- Holds a motor's wound core on a fixed axle and leads its heat away. 20,000 a year.
- Heights are from the wheel's middle plane, plus towards the robot.
- Axle: ground seat 17.025 mm, from -9 to a 20 mm collar at +10, with a straight knurl 0.15 mm proud from +1 to +9. A retaining ring sits below -9.
- Core: 42 mm bore, from -21.5 to +11.5, with 1 mm of insulation at each end. It slides on from below and is bonded. Each sheet has an inward tab 3 mm wide and 0.7 mm high, its corners rounded to 0.3 mm.
- A turning bearing boss reaches up inside from below: 33.5 mm across at -11, 34.5 mm at -22.5.
- Three motor leads cross above the hub, at +16 and 15 mm from the axis. They need tying down, clear of a turning cover at +20.
- Torque 9 N m; coils near 130 °C.

A hub on the axle and a sleeve in the core have to be joined, while a bearing boss turns inside the sleeve, below the hub, with about 1 mm round it. A 3 mm web at -1 to +2 joins them. Die-cast A380 forms both hollows with draft and conducts heat well. Bore and outside are turned.

The sleeve is 41.94 mm across. The 0.06 mm of play takes adhesive, and leaves room for aluminium to outgrow steel when hot. A 47 mm flange at the top stops the insulated core.

A groove 3.2 mm wide runs the full height and takes the tabs. If the bond failed, 9 N m would put about 440 N on them. Their rounded corners meet the groove's 0.5 mm root radii after 0.07 mm of travel, before the sides touch at 0.1 mm, and press on that slope with some 520 N along a narrow line. A380 yields there, at about 160 MPa, until a strip at most 0.1 mm wide down the 33 mm stack carries the load. The dent stays under 0.002 mm deep, so the tabs still hold.

The hub is 18.9 mm long and bored to 17 mm; the axle's knurl bites into it. Six 3 mm holes in the web let a cable tie pass through and over the leads.

CAD program (OpenSCAD, mm):

```openscad
// Stator carrier.

$fn = 192;
eps = 0.01;

STATOR_BORE = 42;
SHEET_T = 0.5;
SHEETS = 66;
STACK_L = SHEETS * SHEET_T;
STACK_TOP = 11.5;
STACK_FOOT = STACK_TOP - STACK_L;
TAB_W = 3;
TAB_H = 0.7;
INSULATOR_T = 1;
GLUE = 0.03;
CAST_R = 1;
CARRIER_SEAT_D = STATOR_BORE - 2 * GLUE;  // the core slides on and is bonded; a hot carrier grows tight in it
CARRIER_INSIDE_D = 35.6;
CARRIER_FLANGE_D = 47;
CARRIER_FLANGE_T = 1.5;
TAB_GROOVE_R = 0.5;
HUB_D = 25;
HUB_DRAFT = 3.5;
HUB_Z = [-8.9, 10];
WEB_Z = [-1, 2];
WEB_HOLES = 6;
WEB_HOLE_D = 3;
WEB_HOLE_CIRCLE = 30.4;
SEAT_D = 17;
LEAD_IN = 0.5;

function unit(v) = v / norm(v);

// The arc of radius r that rounds corner b between its neighbours a and c.
function arc(a, b, c, r, steps = 16) =
    let (
        u = unit(a - b),
        v = unit(c - b),
        half = acos(u * v) / 2,
        centre = b + unit(u + v) * r / sin(half),
        start = b + u * r / tan(half) - centre,
        from = atan2(start[1], start[0]),
        turn = sign(cross(-u, v)) * (180 - 2 * half)
    )
    [for (i = [0 : steps]) centre + r * [cos(from + turn * i / steps), sin(from + turn * i / steps)]];

function xy(c) = [c[0], c[1]];

// A closed outline through (r, z) corners; a third figure rounds that corner.
module outline(corners) {
    n = len(corners);
    polygon([
        for (i = [0 : n - 1])
            each len(corners[i]) > 2
                ? arc(xy(corners[(i + n - 1) % n]), xy(corners[i]), xy(corners[(i + 1) % n]), corners[i][2])
                : [corners[i]]
    ]);
}

CARRIER_Z = [STACK_FOOT - INSULATOR_T, STACK_TOP + INSULATOR_T + CARRIER_FLANGE_T];
TAB_GROOVE_W = TAB_W + 0.2;
TAB_GROOVE_FLOOR = STATOR_BORE / 2 - TAB_H - 0.1;

// The carrier's two hollows, which stay as cast: from the hub to the rim above the web, from the rim to the hub below.
hub = HUB_D / 2;
rim = CARRIER_INSIDE_D / 2;
above = [
    [hub - (HUB_Z[1] - WEB_Z[1]) * tan(HUB_DRAFT), HUB_Z[1]],
    [hub, WEB_Z[1], CAST_R],
    [rim, WEB_Z[1], CAST_R],
    [rim + (CARRIER_Z[1] - WEB_Z[1]) * tan(3), CARRIER_Z[1]]
];
below = [
    [rim + (WEB_Z[0] - CARRIER_Z[0]) * tan(2.2) - 0.3, CARRIER_Z[0]],
    [rim - 0.3, WEB_Z[0], CAST_R],
    [hub, WEB_Z[0], CAST_R],
    [hub - (WEB_Z[0] - HUB_Z[0]) * tan(HUB_DRAFT), HUB_Z[0]]
];

module web_holes() {
    for (i = [0 : WEB_HOLES - 1])
        rotate([0, 0, 30 + i * 360 / WEB_HOLES])
            translate([WEB_HOLE_CIRCLE / 2, 0, WEB_Z[0] - 1])
                cylinder(r1 = WEB_HOLE_D / 2 - 0.3, r2 = WEB_HOLE_D / 2 + 0.3, h = WEB_Z[1] - WEB_Z[0] + 2, $fn = 96);
}

module tab_groove() {
    length = CARRIER_FLANGE_D / 2;
    translate([-TAB_GROOVE_FLOOR - length, -TAB_GROOVE_W / 2, CARRIER_Z[0] - eps])
        linear_extrude(CARRIER_Z[1] - CARRIER_Z[0] + 2 * eps)
            offset(r = TAB_GROOVE_R, $fn = 96)
                offset(delta = -TAB_GROOVE_R)
                    square([length, TAB_GROOVE_W]);
}

module stator_carrier() {
    bore = SEAT_D / 2;
    seat = CARRIER_SEAT_D / 2;
    flange = CARRIER_FLANGE_D / 2;
    foot = CARRIER_Z[0];
    top = CARRIER_Z[1];
    difference() {
        rotate_extrude()
            outline([
                [bore, HUB_Z[0]],
                [bore, HUB_Z[1] - LEAD_IN],
                [bore + LEAD_IN, HUB_Z[1]],
                each above,
                [flange, top],
                [flange, top - CARRIER_FLANGE_T],
                [seat, top - CARRIER_FLANGE_T],
                [seat, foot + 1],
                [seat - LEAD_IN, foot],
                each below
            ]);
        web_holes();
        tab_groove();
    }
}

stator_carrier();
```
